- Closes the inner side of a toy robot's wheel and clamps the tyre against the outer disc.
- Distances run outward from the robot's middle plane.
- Robot's base: a fixed face at 29.4 mm.
- Wheel hub: 9.2 mm diameter, ends at 30.2 mm, turns with this part.
- Outer disc: its rim ends at 33.1 mm with an inside radius of 29.9 mm. Three posts end at 34.7 mm on radius 22 mm, 120° apart, with pilot holes for 2 mm tapping screws.
- Tyre: bead from radius 31.2 mm, inner side face at 33.1 mm. Beyond radius 32.6 mm the rubber comes in to 31.7 mm.
- Screw heads, 1.7 mm high, must not stand out toward the base.
- Indoors; dust and hair from the floor.
- 200,000 a year.

This disc has three jobs: hold the bead, centre itself on the outer disc, and keep clear of the base. It is moulded in ABS with walls of 1.2 to 1.4 mm.

The outer flange, 1.4 mm thick and 32.6 mm in radius, covers the bead's side and lies level with the rubber at 31.7 mm. A flat flange doesn't clamp the tyre: flange, rim and bead all meet at 33.1 mm, so the rubber is squeezed by 0 mm, and a bead moulded a little narrow sits loose. So the flange has a ridge 0.3 mm high that bites into the bead's side, from radius 32.1 to 32.5 mm, just outside the outer disc's keys for the tyre, which reach 32 mm. A ring just inside it enters the outer disc's rim by 1.6 mm with about 0.15 mm of play all round, so the screws needn't do the centring.

Three hollow posts reach the outer disc at 34.7 mm. Their floors are 1.3 mm thick, which puts the screw heads level with the disc's face.

Round the axle a boss of 15 mm radius steps in to 29.9 mm. That leaves 0.5 mm to the base, a narrow way in for hair. Its 9.6 mm hole clears the hub by 0.2 mm all round.

The model, in build123d:

```python
"""Inner disc."""

import math
from build123d import *

DRAFT = 1
RIB_DRAFT = 0.6
THIN = 1.3  # walls of small and hidden mouldings
CLEAR_D = 2.3
WELL_D = 4.6
SCREW_FLOOR = 1.3  # under a screw's head
TYRE_X = (31.7, 40.1)
DISC_R = 32.6
RIM_R = 31.2
FLANGE = 1.4
BEAD_RIDGE = (32.1, 32.5, 0.3)  # it bites into the tyre's bead: inner and outer radius, height
INNER_BOSS = (15, 29.9)  # radius and face of the boss between wheel and base
INNER_WEB_X = 33.4
WHEEL_SCREW_R = 22


def sin(degrees):
    return math.sin(math.radians(degrees))


def cos(degrees):
    return math.cos(math.radians(degrees))


def tan(degrees):
    return math.tan(math.radians(degrees))


def polar(r, degrees, centre=(0, 0)):
    return centre[0] + r * cos(degrees), centre[1] + r * sin(degrees)


def spot(axis, d, u, v):
    """The point at d along the axis, with u and v on the two other axes in their usual order."""
    return Vector({"x": (d, u, v), "y": (u, d, v), "z": (u, v, d)}[axis])


def outline(points, place):
    """A closed wire through (u, v, corner radius); place(u, v) lays it in space."""
    flat, corners = [place(*p[:2]) for p in points], []
    for k, p in enumerate(flat):
        a, b = (flat[k - 1] - p).normalized(), (flat[(k + 1) % len(flat)] - p).normalized()
        r, half = points[k][2] if len(points[k]) > 2 else 0, a.get_angle(b) / 2
        corners.append([p + a * (r / tan(half)), p + (a + b).normalized() * (r / sin(half) - r), p + b * (r / tan(half))] if r else [p])
    edges = []
    for here, ahead in zip(corners, corners[1:] + corners[:1]):
        if len(here) > 1:
            edges.append(Edge.make_three_point_arc(*here))
        edges.append(Edge.make_line(here[-1], ahead[0]))
    return Wire(edges)


def rod(axis, at, d0, d1, diameter, draft=0):
    """A round boss or hole of that diameter at d0, narrowing by the draft toward d1."""
    way, length = spot(axis, d1 - d0, 0, 0).normalized(), abs(d1 - d0)
    plane = Plane(spot(axis, d0, *at), x_dir=spot(axis, 0, 0.6, 0.8), z_dir=way)
    return Solid.make_cone(diameter / 2, diameter / 2 - length * tan(draft), length, plane) if draft else Solid.make_cylinder(diameter / 2, length, plane)


def turned(profile, axis="z", at=(0, 0), start=37, angle=360):
    """A profile of (radius, place along the axis, corner radius), revolved."""
    face = Face(outline(profile, lambda r, d: spot(axis, d, *polar(r, start, at))))
    return Solid.revolve(face, angle, Axis(spot(axis, 0, *at), spot(axis, 0, 1, 0).cross(spot(axis, 0, 0, 1))))


def united(shape, *others):
    return Part(list(shape.fuse(*others).solids()))


def screw_well(axis, at, face, mouth, floor=SCREW_FLOOR):
    """A clearance hole through a floor that bears at face, and the well for the head behind it."""
    way = math.copysign(1, mouth - face)
    return united(rod(axis, at, face - way * 0.5, face + way * (floor + 0.5), CLEAR_D), rod(axis, at, face + way * floor, mouth, WELL_D - 0.3, -RIB_DRAFT))


def spoke_places(r, start=0):
    return [polar(r, start + 120 * k) for k in range(3)]


(boss, face), inner, web = INNER_BOSS, TYRE_X[0], INNER_WEB_X
rim = RIM_R - FLANGE - 0.05
(low, high, bite), bead = BEAD_RIDGE, inner + FLANGE
ridge = [(high, bead), (high - 0.1, bead + bite), (low + 0.1, bead + bite), (low, bead)]
profile = [(4.8, face), (boss - 0.2, face, 0.5), (boss, inner), (DISC_R, inner, 0.4), (DISC_R, inner + FLANGE), *ridge, (rim, inner + FLANGE), (rim - 0.1, web + THIN), (rim - THIN, web + THIN), (rim - THIN - 0.1, inner + FLANGE), (boss - THIN, inner + FLANGE), (boss - THIN - 0.2, face + THIN), (4.8, face + THIN)]
with BuildPart() as disc:
    add(turned(profile))
    add([rod("z", at, web + THIN, inner + 0.5, WELL_D + 2, -DRAFT) for at in spoke_places(WHEEL_SCREW_R, 60)])
    add([screw_well("z", at, web + THIN, face, THIN) for at in spoke_places(WHEEL_SCREW_R, 60)], mode=Mode.SUBTRACT)

result = disc.part
```
